This is the part of a helicopter's swashplate that doesn't turn. Three servo links push and tilt it, and a bearing passes the motion to the turning ring inside and above.

Take the swashplate's centre as zero, with the mast axis vertical. The bearing is 30 x 42 x 7 and lies from -13.5 to -6.5; you hold its outer ring. The three link balls are centred at height 0 and radius 38, at -30, 90 and 210°. Each is 7 mm wide and held by a radial M2.5 screw; the one at 90° runs on outward into a guide, which keeps your ring from turning. The links hang down from the balls on rod ends 4.6 mm thick. The balls would let them swing 24°, but with the swashplate's 11° of tilt and the servos' travel they lean at most 14° towards the mast. Arms of the turning ring sweep out to radius 28, between -3.5 and 3.5; the rod ends on them reach down to -4.5, near radius 22.

At the end of its swing, a servo at full effort puts 218 N, up or down, on its ball; at its rated effort, which it can keep up, 70 N. We need 100 a year, for outdoor flying.

The balls sit 10 mm above the bearing's middle and outside the sweeping arms, so the ring needs three upright posts. I mill it in one piece from 7075 plate.

The bearing presses in from below with 0.02 mm interference, against a 1 mm lip of 39 mm bore. Three M3 screws with washers keep it there; they sit at the roots of the arms, where there is metal for the thread. The ring's top is at -5.5, 2 mm under the turning arms and 1 mm under their rod ends.

Each post is 7 mm wide and runs from radius 29.3 to 34.5, so 1.3 mm clears the sweep and the ball seats on its outer face. Below -3.5 the post is cut back to radius 32, giving the leaning link room: it would touch the arm's lower edge at 15°. That leaves a neck 2.7 mm thick, the weakest place: 218 N on a 7.35 mm lever over 8.5 mm³ gives about 190 MPa, and the direct load adds 12. 7075-T6 yields near 500 MPa and carries that as a peak. The 70 N that can come back with every turn of the rotor gives 65 MPa. A sharp inside corner can treble that, past the 160 MPa or so that 7075 endures for long, so the neck's two corners, at the post's foot and under its overhang, have a 1 mm radius. That is over a third of the neck's thickness and holds the factor to 1.5 or less, which keeps them under 100 MPa at 70 N. The radius at the foot starts at 28.3 from the axis, still outside the sweep.

The model, in FreeCAD:

```python
"""Lower ring."""

import math
import FreeCAD as App
import Part
from FreeCAD import Vector

UP = Vector(0, 0, 1)
CORNER = 3.5  # milled inside corners
LEAD_IN = 0.4
PRESS = 0.02  # interference of press fits


def tight(d):
    """The seat for a bearing of this outside diameter; small rings take half the interference."""
    return d - (PRESS if d > 25 else PRESS / 2)


def polar(r, angle, z=0):
    return Vector(r * math.cos(math.radians(angle)), r * math.sin(math.radians(angle)), z)


SWASH_BEARING, SWASH_BEARING_Z = (30, 42, 7), -13.5  # 6806
LOWER_D, LOWER_H, LOWER_R, LOWER_REACH, LOWER_ANGLES = 49, 8, 38, 32, (-30, 210, 90)
LOWER_LIP_D = SWASH_BEARING[1] - 3
LUG, POST_T = 7, 5.2  # width and height of the lugs that carry the balls, and the thickness of the lower ring's posts
BALL_W = 7
RETAINER_OUT = 2.4
NECK_R = 1  # in the inside corners of the posts' necks, against fatigue
# each place is a point on the surface and the direction into the work
LOWER_SEATS = [(polar(LOWER_R - BALL_W / 2, a), polar(-1, a)) for a in LOWER_ANGLES]
LOWER_RETAINERS = [(polar(SWASH_BEARING[1] / 2 + RETAINER_OUT, a, SWASH_BEARING_Z), UP) for a in LOWER_ANGLES]


def box_at_angles(length, width, height, x, z):
    """One box for each arm, starting at radius x and height z."""
    box = Part.makeBox(length, width, height, Vector(x, -width / 2, z))
    return [box.rotated(Vector(0, 0, 0), UP, a) for a in LOWER_ANGLES]


def drill(body, places, d, depth):
    for point, inward in places:
        body = body.cut(Part.makeCylinder(d / 2, depth, point, inward))
    return body


def seat(body, places, d, depth):
    """A bore for a bearing, with a lead-in."""
    body = drill(body, places, d, depth)
    for point, inward in places:
        body = body.cut(Part.makeCone(d / 2 + LEAD_IN, d / 2, LEAD_IN, point, inward))
    return body


def inside_corners(body):
    """The upright edges at which the metal turns inward, where the arms leave the ring."""
    return [
        e for e in body.Edges
        if abs(e.BoundBox.ZLength - LOWER_H) < 0.01
        and abs(math.hypot(e.CenterOfMass.x, e.CenterOfMass.y) - LOWER_D / 2) < 0.01
    ]


centre = Vector(0, 0, SWASH_BEARING_Z)
top = SWASH_BEARING_Z + LOWER_H

disc = Part.makeCylinder(LOWER_D / 2, LOWER_H, centre)
disc = disc.rotated(Vector(0, 0, 0), UP, LOWER_ANGLES[0])  # the seam lies inside an arm
part = disc.multiFuse(box_at_angles(LOWER_REACH, LUG, LOWER_H, 0, SWASH_BEARING_Z)).removeSplitter()
part = part.makeFillet(CORNER, inside_corners(part))

part = part.multiFuse(box_at_angles(POST_T, LUG, LUG / 2 - top, LOWER_R - BALL_W / 2 - POST_T, top)).removeSplitter()

# room for the rod ends to lean
for room in box_at_angles(2 * (LOWER_R - LOWER_REACH), 2 * LUG, LOWER_H, LOWER_REACH, -LUG / 2 - LOWER_H):
    part = part.cut(room)

part = seat(part, [(centre, UP)], tight(SWASH_BEARING[1]), SWASH_BEARING[2])
part = drill(part, [(centre, UP)], LOWER_LIP_D, LOWER_H)
part = drill(part, LOWER_RETAINERS, 3, LOWER_H)
part = drill(part, LOWER_SEATS, 2.5, POST_T)
part = part.removeSplitter()

corners = [(LOWER_R - BALL_W / 2 - POST_T, top), (LOWER_REACH, -LUG / 2)]  # radius and height of a post's foot, and of the corner under its overhang
necks = [
    e for e in part.Edges
    if any(math.dist((math.hypot(e.CenterOfMass.x, e.CenterOfMass.y), e.CenterOfMass.z), c) < 0.01 for c in corners)
]
result = part.makeFillet(NECK_R, necks)
Part.show(result)
```
